A sprayer's fan shaft is kept in its housing by this part. The rear ball bearing, 50 x 90 x 20 mm, sits in a 90 mm bore with its face 0.3 mm below the end of the housing's 132 mm barrel. That end has four M6 threads on a 111 mm circle. The bearing's outer ring is 6 mm thick radially, and the 50 mm shaft turns at 2,000 rpm. The rotor pulls toward this end with about 1 kN, and its hub begins 25.7 mm beyond the barrel. Water and spray dust reach the place; the bearing has its own seals. One goes in each of 25 machines a year.

The rotor's pull goes through the bearing's outer ring into this cover, which must touch nothing that turns. An 80 mm bore laps the 90 mm ring by 5 mm and stays clear of the inner ring and shaft.

I cut it by laser from 6 mm S235 and zinc-plate it. Flat plate will do, because the housing already sets the 0.3 mm of play and the bearing brings its own seals, so there is no spigot or groove to turn. The pull is 250 N a screw, and the ring's edge is only about 10 mm inside the screw circle, so 6 mm hardly bends.

The outside matches the 132 mm barrel. Four 6.6 mm holes take M6 screws, whose heads end about 13 mm short of the hub.

The model, in CadQuery:

```python
"""Bearing cover."""

import cadquery as cq

CLEAR = {3: 3.2, 6: 6.6, 8: 9, 10: 11, 12: 13.5, 16: 17.5, 20: 20.5}
CARTRIDGE_R = 66
BEARING = (50, 90, 20)  # 6210-2RS
COVER_CIRCLE = 111
COVER_T = 6

result = (
    cq.Workplane("XY")
    .circle(CARTRIDGE_R)
    .circle((BEARING[1] - 10) / 2)
    .polarArray(COVER_CIRCLE / 2, 45, 360, 4)
    .circle(CLEAR[6] / 2)
    .extrude(COVER_T)
)
```
